- Joins a hinge to a motor mount on a quadcopter, and lets the motor's leads (a bundle up to 12 mm) pass inside.
- Datum: the tube's inner end.
- Inner end: a metal socket of 18.05 mm bore covers the first 29 mm. An M2.5 set screw enters from each side, level, 11.5 mm from the datum.
- Outer end: a plastic clamp of 18 mm bore grips from 90 mm onwards. A vertical M2.5 screw enters from below at 105 mm. A shoulder stands at 128 mm.
- The motor pushes up with 20 N, 155 mm from the datum, and must not tilt or turn. In handling, it may be pushed with 50 N.
- Mass matters; used outdoors.
- Needed: 2,000 a year.

The sockets fix the outside at 18 mm; wall and material are open. The bending moment peaks at the metal socket's mouth: 50 N x 126 mm = 6.3 N m. With a 1 mm wall the section modulus is 215 mm³, so the stress is 29 MPa, far below the 500 MPa of roll-wrapped carbon tube. Seen as a plain beam of 126 mm, it bends by 0.1 mm at the motor under thrust.

Aluminium of the same size would be as stiff but weigh 18 g against about 11 g. The 16 mm bore passes the leads with room to spare.

The tube is sawn to 127.5 mm, which leaves 0.5 mm before the shoulder, so it always seats at the hinge. The cross holes are 2.6 mm, close round M2.5 screws. One pair is level and the other upright, at 90 degrees; their angle sets the motor upright, so they are drilled in one holding.

CAD program (build123d, mm):

```python
"""Arm tube."""

from build123d import *

PIVOT_R = 141                # centre to each fold pivot
MOTOR_R = 314
ARM_D = 18
TUBE_WALL = 1
KEY_HOLE = 2.6               # close round an M2.5 screw that keys a tube against turning
SOCKET_FLOOR = 18
TUBE_KEY_X = 29.5
HOOD_X = -27
EAR_X = -50
ARM_TUBE_L = MOTOR_R + HOOD_X - 0.5 - PIVOT_R - SOCKET_FLOOR
LOCATOR_AT = MOTOR_R + EAR_X - PIVOT_R - SOCKET_FLOOR


def tube(d, length):
    with BuildPart() as piece:
        with BuildSketch(Plane.YZ):
            Circle(d / 2)
            Circle(d / 2 - TUBE_WALL, mode=Mode.SUBTRACT)
        extrude(amount=length)
    return piece.part


with BuildPart() as piece:
    add(tube(ARM_D, ARM_TUBE_L))
    # For the hinge's two set screws and, square to them, the mount's locating screw
    with Locations(Plane.XZ * Pos(TUBE_KEY_X - SOCKET_FLOOR, 0), Pos(LOCATOR_AT, 0)):
        Cylinder(KEY_HOLE / 2, 2 * ARM_D, mode=Mode.SUBTRACT)

result = piece.part
```
